- Holds the small water pump of a robot vacuum in the chassis and keeps its buzz out of the shell.
- Pump: a cylinder of 20 mm, 26 g, standing upright with its lower end 18 mm above the floor.
- Chassis cup: bore 22.2 mm at its step, 17 mm above the floor, and 22.4 mm higher up at 24.5 mm. The cup's mouth widens to 23 mm at 26 mm. Inside the step, a recess of 19.4 mm goes 3 mm deeper.
- Pump and sleeve go in from above by hand, without screws or glue.
- Drips of water and some dust.
- 200,000 a year.

The gap between pump and cup is only 1.1 to 1.2 mm, and it has to both grip and damp. A soft TPE ring does both, stands water, and is moulded in a simple open-and-shut tool.

Its wall is about 1.55 mm thick when free, so the gap squeezes it by roughly a quarter. That holds a 26 g pump by friction alone. The ring is 8 mm high, which grips the pump's lower end and leaves the rest of it free of the chassis.

A 1 mm lip turns inward under the pump. It rests on the cup's step and fills the space between the step at 17 mm and the pump's end at 18 mm, so plastic never touches plastic. The outside is narrower at the foot, and the bore opens at the top, so both push in easily.

The model, in build123d:

```python
"""Pump sleeve."""

from build123d import *

def polygon(*corners):
    """Corners (x, y), or (x, y, radius) where one is rounded."""
    with BuildSketch() as sketch:
        with BuildLine():
            Polyline(*[c[:2] for c in corners], close=True)
        make_face()
        for x, y, radius in (c for c in corners if len(c) > 2):
            fillet(sketch.vertices().sort_by_distance((x, y, 0))[0], radius)
    return sketch.face()


def turned(*profile, at=(0, 0), first=90, last=450):
    """A profile of (r, z) turned about an upright axis, from one bearing to another."""
    return Pos(*at) * Rot(0, 0, first - 90) * Solid.revolve(Plane.XZ * polygon(*profile), last - first, Axis.Z)


PUMP_Z = 18, 50

foot = PUMP_Z[0]
with BuildPart() as sleeve:
    add(turned((7, foot - 1), (11.1, foot - 1), (11.4, foot), (11.5, foot + 7), (10.2, foot + 7), (9.95, foot + 6.4), (9.85, foot), (7, foot)))

result = sleeve.part
```
